- Shaft that turns a hand lever's pull into ram force.
- Datum: shaft axis, z = 0 at the ram's middle, z toward the lever.
- Iron bores: 32 mm from z −12 to 40, 20 mm from z −12 to −36. The shaft enters from the lever side.
- Rack: module 2, 25°, 19 mm wide, its pitch line 14 mm from the axis. Ram travel 80 to 90 mm a turn.
- Retaining collar: 20 mm bore, 12 mm long, centred at z −42.1, with an M6 set screw.
- Lever: a 12.7 mm bar crossing the axis at z 73, which slides and is locked by a knob with an M6 × 8 stud on the shaft's axis.
- Loads: 8.9 kN at the teeth; 150 N m from the lever.
- The gear cutter may not run into a bearing surface.
- Oiled and greased; 4,000 a year.

Thirteen teeth give 81.7 mm a turn. Fourteen unshifted teeth would also suit the centre distance, but they need 8% more pull. A shift of 0.5 gives the 13 thicker roots. They are topped to 31.5 mm to pass the 32 mm bore.

I turn the shaft from toughened 42CrMo4, hob it, harden the flanks and grind the journals, with 0.05 mm play. The hob runs out over a 20 mm neck and a cone, which also leads the large journal into its bore. The hob may be at most 50 mm across: its cut then ends 0.7 mm short of that journal, where a 63 mm hob would run 1.2 mm into it. At 150 N m the neck sees 16T/πd³ = 95 MPa.

The end of the teeth bears on the bore's step, after a gap of 0.1 mm. A flat 1 mm deep seats the collar's screw. The hub is 30 mm across, with a 12.9 mm cross hole for the bar and an M6 thread from its end to that hole.

CAD program (FreeCAD, mm):

```python
"""Pinion."""

import FreeCAD as App
import Part
from FreeCAD import Vector
from math import acos, cos, pi, radians, sin, tan

M6 = 6
MODULE, PRESSURE_ANGLE = 2, 25
TEETH, SHIFT, BACKLASH = 13, 0.5, 0.2  # the shift gives the pinion thick roots and flat flanks
PITCH, PITCH_R = pi * MODULE, MODULE * TEETH / 2
DEDENDUM = 1.25 * MODULE
ROOT_R = PITCH_R + SHIFT * MODULE - DEDENDUM
BOSS_END = 40
FAR_BOSS_END = 36
BORE_D, FAR_BORE_D, BORE_STEP_Y = 32, 20, 12
HUB_D, HUB_END, HUB_EDGE = 30, 86, 1
PLAY, END_FLOAT, BREAK = 0.05, 0.1, 0.5
TIP_D, TEETH_END, SHAFT_END = 31.5, 10, -49  # the teeth are topped to clear the bore
NECK_D, NECK_R, NECK_END, NECK_SLOPE = 20, 1.5, 25, 35  # the hob runs out over this cone, which leads the journal in and holds grease
UNDERCUT_D, UNDERCUT_W, UNDERCUT_R = 18.8, 2, 0.5  # room for the grinding wheel
COLLAR_L = 12
FLAT_X = 9
FLAT_W = 8
TEETH_START = END_FLOAT - BORE_STEP_Y
NECK_FOOT = NECK_END - (BORE_D - PLAY - NECK_D) / 2 / tan(radians(NECK_SLOPE))
COLLAR_Z = -FAR_BOSS_END - END_FLOAT - COLLAR_L / 2
LEVER_HOLE = 12.9
LEVER_Z = 73


def tooth_gap():
    """The gap between two involute flanks, about +x."""
    alpha = radians(PRESSURE_ANGLE)
    base_r = PITCH_R * cos(alpha)
    start = (PITCH / 2 - 2 * SHIFT * MODULE * tan(alpha) + BACKLASH) / 2 / PITCH_R - tan(alpha) + alpha

    def at(r, sign):
        roll = acos(min(base_r / r, 1))
        angle = start + tan(roll) - roll
        return Vector(r * cos(angle), sign * r * sin(angle), TEETH_START)

    radii = [base_r + (BORE_D / 2 - base_r) * (i / 6) ** 2 for i in range(7)]
    left = [at(r, 1) for r in radii]
    right = [at(r, -1) for r in radii]
    left_flank, right_flank = Part.BSplineCurve(), Part.BSplineCurve()
    left_flank.interpolate(left)
    right_flank.interpolate(right)
    root = Part.makePolygon([
        right[0],
        at(ROOT_R, -1),  # the hob leaves a radius in this corner
        Vector(ROOT_R, 0, TEETH_START),
        at(ROOT_R, 1),
        left[0],
    ])
    mouth = Part.makePolygon([left[-1], Vector(BORE_D / 2 + 1, 0, TEETH_START), right[-1]])
    outline = Part.Wire([root, left_flank.toShape(), mouth, right_flank.toShape()])
    return Part.Face(outline).extrude(Vector(0, 0, TEETH_END - TEETH_START))


def circles(shape, radius):
    """The circular edges of this radius."""
    return [e for e in shape.Edges if isinstance(e.Curve, Part.Circle) and abs(e.Curve.Radius - radius) < 0.01]


gap, big_r, end_r, hub_r = tooth_gap(), (BORE_D - PLAY) / 2, (FAR_BORE_D - PLAY) / 2, HUB_D / 2
profile = [
    (0, SHAFT_END), (end_r - BREAK, SHAFT_END), (end_r, SHAFT_END + BREAK), (end_r, TEETH_START - UNDERCUT_W),
    (UNDERCUT_D / 2, TEETH_START - UNDERCUT_W), (UNDERCUT_D / 2, TEETH_START), (TIP_D / 2 - HUB_EDGE, TEETH_START),
    (TIP_D / 2, TEETH_START + HUB_EDGE), (TIP_D / 2, TEETH_END), (NECK_D / 2, TEETH_END), (NECK_D / 2, NECK_FOOT), (big_r, NECK_END),
    (big_r, BOSS_END), (hub_r, BOSS_END), (hub_r, HUB_END - HUB_EDGE), (hub_r - HUB_EDGE, HUB_END), (0, HUB_END),
]
outline = Part.makePolygon([Vector(r, 0, z) for r, z in profile + profile[:1]])
pinion = Part.Face(outline).revolve(Vector(0, 0, 0), Vector(0, 0, 1), 360)
pinion = pinion.makeFillet(NECK_R, circles(pinion, NECK_D / 2))
pinion = pinion.makeFillet(UNDERCUT_R, circles(pinion, UNDERCUT_D / 2))

gaps = [gap.rotated(Vector(0, 0, 0), Vector(0, 0, 1), 180 + 360 * i / TEETH) for i in range(TEETH)]
pinion = pinion.cut(gaps)

lever_hole = Part.makeCylinder(LEVER_HOLE / 2, 2 * BORE_D, Vector(-BORE_D, 0, LEVER_Z), Vector(1, 0, 0))
screw_hole = Part.makeCylinder(M6 / 2, HUB_END - LEVER_Z, Vector(0, 0, LEVER_Z))
pinion = pinion.cut(lever_hole).cut(screw_hole)

# seat of the collar's screw
flat = Part.makeBox(FAR_BORE_D, FAR_BORE_D, FLAT_W, Vector(FLAT_X, -FAR_BORE_D / 2, COLLAR_Z - FLAT_W / 2))
result = pinion.cut(flat)
Part.show(result)
```
